A flat fork of aluminium 6061-T6 lifts wafers by vacuum. An open air channel in its back needs a lid.

Positions are in mm from the middle of the fork's rear edge, as (across, forward); both halves mirror.

- Fork outline: straight lines through (35.8, 0), (94.7, 178.1), (85.3, 181.5), (27.8, 37), (15, 37), (15, 80). Corner radii are 2 at the tips, 4 elsewhere; the back's edges are rounded 0.3.
- Channel: 4 wide, from (83.8, 162.9) via (30.4, 16) to its mirror image, with a branch from (0, 16) to (0, 73).
- Screw holes: 5.5, chamfered 0.3, at (15, 5) and (15, 27). A clamp plate presses on the lid here.
- The lid must seal at 0.6 bar below atmosphere and add at most 1 mm of height.
- From 20 to 40 °C it must not bow the fork.
- The fork's tips get knocked.

Needed: 300 a year.

Bowing settles the material: a lid of another metal, fixed along the whole fork, would bend it as it warms, so this one is aluminium 6061-T6 like the fork. It is laser cut from 0.4 mm sheet, which needs no die, then glued down. The glue both holds and seals, and vacuum presses the lid onto it.

At 0.4 mm the sheet easily bridges the 4 mm channel and uses less than half the height allowed.

The edge follows the fork's outline 0.4 mm inside it, so it lies on the flat of the back, clear of the 0.3 mm rounding. That leaves at least 3 mm of glue beside the channel. Openings of 6.4 mm clear the chamfered screw holes, which are 6.1 mm at the mouth.

Each long arm stops about 10 mm short of the fork's tip. It still covers the channel's end by more than 5 mm, and a knock meets the fork before the glued end. The arm corners are rounded to 1 mm.

The part in CadQuery (millimetres):

```python
"""Cover foil. The origin is the middle of the fork's rear edge, forward is -y, and z = 0 is the glued face."""

from math import cos, radians, sin
import cadquery as cq

BASE_DEPTH = 37             # rear edge to the bottom of the notches
REAR_R = 4
NOTCH_R = 4
TONGUE_W = 30
TONGUE_END = 80             # from the rear edge
TONGUE_R = 4
TINE_ROOT_X = 38
TINE_ANGLE = 20
TINE_L = 152
TINE_ROOT_W = 19
TINE_TIP_W = 10
TIP_R = 2
HOLE_PITCH_X = 30
HOLE_PITCH_Y = 22
HOLE_EDGE = 5               # rear edge to the rear row
FOIL_T = 0.4
FOIL_MARGIN = 0.4           # inside the outline of the blade
FOIL_END_R = 1
FOIL_HOLE_D = 6.4
BARE_TIP = 10
SIDES = (-1, 1)


def on_tine(along, across=0, side=1):
    """A place on a tine: along its centre line from the root, and outward from that line."""
    a = radians(TINE_ANGLE)
    return (side * (TINE_ROOT_X + along * sin(a) + across * cos(a)), -BASE_DEPTH - along * cos(a) + across * sin(a))


def tine_edge(along, edge):
    """A place on the outer (1) or inner (-1) edge of the right tine."""
    width = TINE_ROOT_W + (TINE_TIP_W - TINE_ROOT_W) * along / TINE_L
    return on_tine(along, edge * width / 2)


def tine_edge_at(y, edge):
    """Where that edge crosses the line at y."""
    (x0, y0), (x1, y1) = tine_edge(0, edge), tine_edge(TINE_L, edge)
    return (x0 + (x1 - x0) * (y - y0) / (y1 - y0), y)


INLET = (0, -HOLE_EDGE - HOLE_PITCH_Y / 2)
HOLES = [(side * HOLE_PITCH_X / 2, INLET[1] + row * HOLE_PITCH_Y / 2) for side in SIDES for row in SIDES]


def outline(tine_length=TINE_L, tip_r=TIP_R):
    """The plan of the fork: base, tongue and two tines."""
    right = [
        ((TONGUE_W / 2, -TONGUE_END), TONGUE_R),
        ((TONGUE_W / 2, -BASE_DEPTH), NOTCH_R),
        (tine_edge_at(-BASE_DEPTH, -1), NOTCH_R),
        (tine_edge(tine_length, -1), tip_r),
        (tine_edge(tine_length, 1), tip_r),
        (tine_edge_at(0, 1), REAR_R),
    ]
    corners = right + [((-x, y), r) for (x, y), r in reversed(right)]
    plan = cq.Wire.makePolygon([cq.Vector(x, y, 0) for (x, y), _ in corners], close=True)
    for (x, y), r in corners:
        corner = min(plan.Vertices(), key=lambda v: (v.Center() - cq.Vector(x, y, 0)).Length)
        plan = plan.fillet2D(r, [corner])
    return plan


def cover():
    """The plan of the foil: just inside the blade, short of its tips, and clear of the holes."""
    return (
        cq.Workplane("XY")
        .add(outline(TINE_L - BARE_TIP, FOIL_END_R + FOIL_MARGIN))
        .toPending()
        .offset2D(-FOIL_MARGIN)
        .pushPoints(HOLES)
        .circle(FOIL_HOLE_D / 2)
    )


result = cover().extrude(FOIL_T)
```
